In a toy's gearbox three of these gears in a row slow the motor down, and the same piece must serve in all three places.
- They run loose on 3 mm steel: the first and third on a fixed pin, the second on an axle 14 mm away.
- Driver of the first: 12 teeth, module 0.5, profile shift +0.3, 13.5 mm away, at about 10,000 rpm.
- Driven by the third: a wheel of 42 teeth, shift -0.3, 14 mm away, in mesh over 3.5 mm.
- Each gear starts 3.7 mm further along than the one before, and their large wheels overlap in end view.
- The two on the pin share 14.9 mm of length.
- At stall the last mesh carries about 23 N.
- Greased once, for life.
- 300,000 a year.

The centre distances settle the teeth: 42 on the large wheel to suit the 12-tooth pinion at 13.5 mm, and 14 on the small one to suit 42 at 14 mm. Each gear then drives the next by 3:1. Fourteen plain teeth would be undercut, so they get a shift of +0.3 and the large wheel -0.3, which keeps the centres standard.

I mould it in acetal, which runs on steel with little wear. At stall the small teeth see about 23 / (3.5 x 0.5 x 0.32) = 41 MPa, below acetal's strength.

The large wheel is 3 mm thick, which leaves 0.7 mm to its neighbour at a step of 3.7. The whole gear is 7.2 mm long, so two fit on the pin with 0.5 mm to spare. The bore has 0.15 mm of play.

The web is sunk 0.6 mm on both sides. Three gates in a ring fill it evenly, for roundness, and their stubs stay below the face.

The model, in build123d:

```python
"""Compound gear."""

import math
from functools import cache
from build123d import *

DRAFT = 0.75
JOURNAL_D = 3
PLAY = 0.15
MODULE, SHIFT, BACKLASH = 0.5, 0.3, 0.1
SMALL_TEETH = 14
LARGE_TEETH = 42
WHEEL_FACE = 3
GEAR_L = 7.2
WEB_SINK, GATE_D, GATE_STUB = 0.6, 1.2, 0.45  # a gear's web is sunk on both sides, and the stubs of its three gates stay under the face
COMPOUND_WEB = (4.6, 8)
CUT = Mode.SUBTRACT


def slope(angle):
    return math.tan(math.radians(angle))


def post(d, root, tip, draft=DRAFT, mode=Mode.ADD):
    """A round boss or core pin along z: d across at its tip, wider toward its root."""
    wide = d / 2 + abs(tip - root) * slope(draft)
    with Locations((0, 0, (root + tip) / 2)):
        if draft:
            Cone(*((wide, d / 2) if root < tip else (d / 2, wide)), abs(tip - root), mode=mode)
        else:
            Cylinder(d / 2, abs(tip - root), mode=mode)


def seat(d, mouth, floor):
    """A straight hole along z with a lead-in at its mouth."""
    post(d, mouth, floor, 0, CUT)
    post(d, mouth, mouth + math.copysign(0.3, floor - mouth), 45, CUT)


def turned(points, axis=Axis.Z, mode=Mode.ADD):
    """A body of revolution from (radius, place along the axis)."""
    plane = Plane.XZ if axis == Axis.Z else Plane.XY if axis == Axis.Y else Plane(origin=(0, 0, 0), x_dir=(0, 1, 0), z_dir=(0, 0, -1))
    with BuildSketch(plane) as profile:
        with BuildLine():
            Polyline(*points, close=True)
        make_face()
    revolve(profile.sketch, axis, mode=mode)


@cache
def teeth(count, shift):
    """Involute teeth of 20 degrees, one of them on +x."""
    pitch, pressure = MODULE * count / 2, math.radians(20)
    base, root, tip = pitch * math.cos(pressure), pitch - MODULE * (1.25 - shift), pitch + MODULE * (1 + shift)
    involute = lambda a: math.tan(a) - a
    thick = MODULE * (math.pi / 2 + 2 * shift * math.tan(pressure)) - BACKLASH / 2
    half = lambda r: thick / (2 * pitch) + involute(pressure) - involute(math.acos(min(base / r, 1)))
    flank = [root, (root + tip) / 2, tip] if root > base else [root, pitch, tip]
    with BuildSketch() as gear:
        with BuildLine():
            for k in range(count):
                at = lambda r, side, k=k: (r * math.cos(a := 2 * math.pi * k / count + side * half(r)), r * math.sin(a))
                ThreePointArc(*(at(r, -1) for r in flank))
                Line(at(tip, -1), at(tip, 1))
                ThreePointArc(*(at(r, 1) for r in flank[::-1]))
                Line(at(root, 1), at(root, -1, k + 1))
        make_face()
    return gear.sketch


def gates(web):
    return PolarLocations(sum(web) / 2, 3)


def sink_web(web, face):
    """Cores a gear's web from both sides, and leaves the stubs of its gates."""
    inner, outer = web
    for z, floor in ((0, WEB_SINK), (face, face - WEB_SINK)):
        turned([(inner, z), (inner + 0.1, floor), (outer - 0.1, floor), (outer, z)], mode=CUT)
    with gates(web):
        post(GATE_D, WEB_SINK, WEB_SINK - GATE_STUB, 5)


with BuildPart() as gear:
    extrude(teeth(LARGE_TEETH, -SHIFT), WHEEL_FACE, dir=(0, 0, 1))
    extrude(teeth(SMALL_TEETH, SHIFT), GEAR_L, dir=(0, 0, 1))
    sink_web(COMPOUND_WEB, WHEEL_FACE)
    seat(JOURNAL_D + PLAY, 0, GEAR_L)

result = gear.part
```
